An indexer's spindle is braked by thin discs fixed to its rear end. This ring holds the disc stack there and gives the rear oil seal a surface to run on. Distances run backward from the spindle's rear face.

- Disc stack: 0 to 4.4, bore 48.3, outside 70 at the hub.
- Spindle: a 48 recess, 4 deep, to centre ring and discs.
- Eight M5 cap screws on a 57 circle, equally spaced. Two end in the spindle; six go on to draw up the nose flange.
- Lip seal for a 75 shaft: 9.5 to 17.5, oil on its front side.
- A fixed cover surrounds the ring with a 77 bore.
- Nothing may stand behind 37.
- 40 mm bar passes through.
- The discs bring in up to 150 N m.
- 300 a year, exposed to coolant at the back.

One turned C45 ring does both jobs. Its outside is ground to 75 mm for the seal, with the track hardened by induction because the lip runs on it at every index. Inside, a 44 mm bore clears the bar.

A 47.96 mm pilot reaches through the discs and 3 mm into the spindle's recess, so discs, ring and spindle share one centre. It stops 1 mm short of the recess floor, which leaves the whole screw force on the disc hubs. That friction carries the torque.

The ring runs back to 36.5 mm, just inside the limit. The screw heads sink into counterbores 9.5 mm wide and 5.5 deep, so nothing turning stands proud. On the 57 mm circle the counterbores leave 1.75 mm of wall to the bore and 4.25 mm to the outside. Their mouths are chamfered 0.4 mm for the hands that wipe the back clean.

The model, in CadQuery:

```python
"""Compression ring, back down: z runs forward, and the spindle's rear face is at z = 37, so the brief's distances are 37 - z."""

from math import dist
import cadquery as cq

CLEAR = {3: 3.4, 4: 4.5, 5: 5.5, 6: 6.6, 8: 9}
COUNTERBORE = {4: (8, 4.5), 5: (9.5, 5.5), 8: (14.5, 9)}
EDGE_BREAK = 0.4  # chamfer on the cut edges that a hand meets
BORE = 44
SPINDLE_END = 37
PILOT_D = 48
DISCS = 3
DISC_SHEET = 0.8
SPACER_SHEET = 1
RING_D = 75
SET_BACK = 0.5
DISC_STATIONS = [SPINDLE_END - DISC_SHEET - i * (DISC_SHEET + SPACER_SHEET) for i in range(DISCS)]
DISC_BACK = DISC_STATIONS[-1]

RING_HOLES = (57 / 2, 4.5, 360, 8)  # radius, start angle, sweep, count

RING = [(BORE, SET_BACK, 0.5), (RING_D, SET_BACK, 1), (RING_D, DISC_BACK, 0.5), (PILOT_D - 0.04, DISC_BACK),
        (PILOT_D - 0.04, SPINDLE_END + 3, 0.5), (BORE, SPINDLE_END + 3)]


def chamfered(section):
    """The (radius, station) corners of a section, with its chamfers cut."""
    corners, points = [(p[0] / 2, p[1]) for p in section], []
    for i, here in enumerate(corners):
        if len(section[i]) == 2:
            points.append(here)
            continue
        for other in (corners[i - 1], corners[(i + 1) % len(corners)]):
            points.append(tuple(a + (b - a) * section[i][2] / dist(here, other) for a, b in zip(here, other)))
    return points


ring = cq.Workplane("XZ").polyline(chamfered(RING)).close().revolve(360, (0, 0, 0), (0, 1, 0))

# counterbored screw holes, from the underside
counterbore_d, counterbore_depth = COUNTERBORE[5]
ring = (
    ring.copyWorkplane(cq.Workplane("XY", origin=(0, 0, SET_BACK)))
    .polarArray(*RING_HOLES)
    .circle(CLEAR[5] / 2)
    .cutBlind(DISC_BACK)
    .polarArray(*RING_HOLES)
    .circle(counterbore_d / 2)
    .cutBlind(counterbore_depth)
)
ring = ring.faces("<Z").edges(cq.selectors.RadiusNthSelector(0)).chamfer(EDGE_BREAK)

result = ring
```
